A milling spindle's shaft is balanced after assembly by adding small weights in a plane at each end of its rotor. The carrier for these weights sits on a ground seat 40.05 across, in a space 8 long, spins at 24,000 rpm, and must pass with the shaft through the stator's 64 bore when the spindle is put together. Weights must be reachable from the end face and must not work loose; 400 carriers are needed a year, two for each spindle.

Drilling metal out of the rotor could harm it, and can't be undone. Grub screws in a separate ring can be moved until the balance is right. Thread-locker then keeps them from working loose.

The ring is C45, turned from tube, 56 across and 8 thick. That leaves 4 all round as it passes the stator. Eight M4 threads go right through on a 48 circle, midway in the rim, with 2 mm of metal inside and outside each.

It has no key or screw of its own, since either would be unbalance. The bore is ground to 40, so the ring shrinks onto the 40.05 seat. At 24,000 rpm its own inertia stresses it to about 36 MPa at the bore, which opens it by 36 / 210,000 × 40 = 0.007 mm. Most of the 0.05 of shrink remains.

The model, in build123d:

```python
"""Balancing ring."""

import math
from collections import namedtuple
from build123d import *

Holes = namedtuple("Holes", "face spots d depth tapped sink reamed fine", defaults=(False, None, False, None))  # sink: counterbore (d, depth); fine: the pitch of a fine thread
Seat = namedtuple("Seat", "face d depth cored fit over", defaults=(0, 0, False, 6))  # a round face or bore; over: cleared above the face
Turned = namedtuple("Turned", "outside bore holes keyseats grooves threads", defaults=((), (), (), (), ()))  # outlines: (d, z), z rising


def ring(circle, count, first=0.0):
    """Evenly spaced spots on a bolt circle."""
    return [polar(circle / 2, first + 360 * k / count) for k in range(count)]


def polar(radius, angle):
    return radius * math.cos(math.radians(angle)), radius * math.sin(math.radians(angle))


def steps(z, *sections):
    """The outline of a stepped shaft or bore from z on; each section is (diameter, the z at which it ends)."""
    starts = [z, *(end for _, end in sections)]
    return [point for start, (d, end) in zip(starts, sections) for point in ((d, start), (d, end))]


def facing(way, x=0.0, y=0.0, z=0.0):
    """The face through a point that looks along "+X", "-Z" and so on. Its first axis is Y on an X face, else X."""
    normal = Vector(*(float(way[0] + "1") * (axis == way[1]) for axis in "XYZ"))
    return Plane((x, y, z), x_dir=(0, 1, 0) if way[1] == "X" else (1, 0, 0), z_dir=normal)


CENTRE = [(0, 0)]
LEAD_IN = 0.5
KEY_WIDTH = 5
KEY_LENGTH = 16
KEY_SUNK = 2.8
ROTOR_BORE = 40
BALANCING_RING = Turned(steps(0, (56, 8)), steps(0, (ROTOR_BORE, 8)), [Holes(facing("+Z", z=8), ring(48, 8), 4, 8, True)])


def outline(points, plane=Plane.XY, corner=0.0):
    """A sketch of a polygon, with rounded corners if wanted."""
    area = sum(a[0] * b[1] - a[1] * b[0] for a, b in zip(points, [*points[1:], points[0]]))
    with BuildSketch(plane) as sketch:
        Polygon(*(points if area > 0 else points[::-1]), align=None)
        if corner:
            fillet(sketch.vertices(), corner)
    return sketch.sketch


def revolved(section, face=Plane.XY):
    """A section (r, height) turned about the normal of a face."""
    return Solid.revolve(Face(Wire.make_polygon([face.from_local_coords((r, 0, height)) for r, height in section])), 360, Axis(face.origin, face.z_dir))


PITCH = {2.5: 0.45, 3: 0.5, 4: 0.7, 5: 0.8, 6: 1, 8: 1.25, 10: 1.5, 12: 1.75, 14: 1.5, 16: 2, 18: 1.5, 20: 2.5, 25: 1.5}


def thread_pitch(holes):
    return holes.fine or PITCH[holes.d]


def tap_drill(holes):
    return round(holes.d - thread_pitch(holes) + 0.01 * (holes.d == 8) - 0.01 * (holes.d == 12), 1)


def hole_section(holes):
    """A drilled, counterbored or tapped hole; a tap's hole goes three pitches deeper than its thread."""
    core = [(tap_drill(holes), -holes.depth)] if holes.tapped else []
    upper = [(holes.d, -holes.sink[1]), (holes.sink[0], 1)] if holes.sink else [(holes.d, 1)]
    return steps(-holes.depth - (3 * thread_pitch(holes) if holes.tapped else 0), *core, *upper)


def seat_section(seat):
    """A milled face or bore; a bore that fits has a lead-in."""
    mouth = [(seat.d, -LEAD_IN), (seat.d + 2 * LEAD_IN, 0)] if seat.fit else []
    return [(seat.d, -seat.depth), *mouth, (seat.d + 2 * LEAD_IN * seat.fit, seat.over + 0.01)]


def machine(*features):
    """Cuts seats and holes from the part that is being built."""
    tools = []
    for feature in features:
        points, spots = (seat_section(feature), CENTRE) if isinstance(feature, Seat) else (hole_section(feature), feature.spots)
        half = [(0, points[0][1]), *((d / 2, z) for d, z in points), (0, points[-1][1])]
        tools += [revolved(half, spot_face(feature.face, spot)) for spot in spots]
    if tools:
        add(tools, mode=Mode.SUBTRACT, clean=False)


def spot_face(face, spot):
    return Plane(face.from_local_coords(spot), face.x_dir, face.z_dir)


def broken(points, inside=False):
    """An outline (d, z) with a lead-in chamfer on each edge that stands out."""
    way = -1 if inside else 1
    padded = [(points[0][0] - way * 9, points[0][1]), *points, (points[-1][0] - way * 9, points[-1][1])]
    out = []
    for before, (d, z), after in zip(padded, padded[1:], padded[2:]):
        if before[1] == z and way * (d - before[0]) > 3 * LEAD_IN and after[0] == d:
            out += [(d - way * 2 * LEAD_IN, z), (d, z + LEAD_IN)]
        elif after[1] == z and way * (d - after[0]) > 3 * LEAD_IN and before[0] == d:
            out += [(d, z - LEAD_IN), (d - way * 2 * LEAD_IN, z)]
        else:
            out.append((d, z))
    return out


def turn(piece):
    """The revolve, grooves, keyseats and holes of a turned piece."""
    outside = broken(piece.outside)
    bore = broken(piece.bore, True) if piece.bore else [(0, outside[0][1]), (0, outside[-1][1])]
    revolve(outline([(d / 2, z) for d, z in [*outside, *bore[::-1]]], Plane.XZ), Axis.Z)
    for d, start, end in piece.grooves:
        crest = max(a[0] for a, b in zip(piece.outside, piece.outside[1:]) if a[1] < (start + end) / 2 < b[1])
        revolve(outline([(d / 2, start), (crest / 2 + 0.1, start), (crest / 2 + 0.1, end), (d / 2, end)], Plane.XZ), Axis.Z, mode=Mode.SUBTRACT)
    cut_keyseats(piece.keyseats)
    machine(*piece.holes)


def cut_keyseats(keyseats):
    for d, z in keyseats:
        with BuildSketch(facing("+X", d / 2 - KEY_SUNK, 0, z)) as slot:
            SlotOverall(KEY_LENGTH, KEY_WIDTH, rotation=90)
        extrude(slot.sketch, KEY_WIDTH, mode=Mode.SUBTRACT)


piece = BALANCING_RING

with BuildPart() as part:
    turn(piece)

result = part.part
```
